Five of these rings go into every piston of a magnetically coupled cylinder, at 3,000 pistons a year: 15,000 rings. They alternate with four NdFeB ring magnets, 15.4 outside, 5.1 inside and 4 thick, with like poles facing. Each ring collects the flux from the magnet faces beside it and sends it out at its rim, through a non-magnetic tube, to a matching row in the slider.

The tube's bore is 16, and rings and magnets mustn't touch it. A 4.96 rod passes through the middle. The row of nine is clamped with 600 N between flat faces and should come out no longer than 30. It has to stand square, as any tilt uses up the gap to the bore. Damp air gets in.

The job is to carry flux, so the ring is soft steel, DC01. It has the magnets' own outline, 15.4 × 5.1: the whole magnet face is covered, and the rim stands 0.3 mm off the bore when centred.

Thickness is the real choice. An inner ring takes flux from two faces of 166 mm² and lets it out through a rim of π × 15.4 × t. At 2 mm the rim is 97 mm² and saturates, at about 2 T, when each magnet supplies 0.58 T. At 1 mm it would choke at 0.29 T and waste the magnets. Five rings of 2 and four magnets of 4 make 26 mm, within the 30.

At 15,000 a year it's stamped from strip. Stamping leaves a slight dish and burr, so the ring is ground flat and tumbled, which keeps the row square. Zinc plating protects it from damp.

The part in CadQuery (millimetres):

```python
"""Inner pole washer."""

import cadquery as cq

POLE_T = 2
INNER_RING_OD, INNER_RING_ID = 15.4, 5.1
outer_d = INNER_RING_OD
inner_d = INNER_RING_ID
thickness = POLE_T

result = (
    cq.Workplane("XY")
    .circle(outer_d / 2)
    .circle(inner_d / 2)
    .extrude(thickness)
)
```
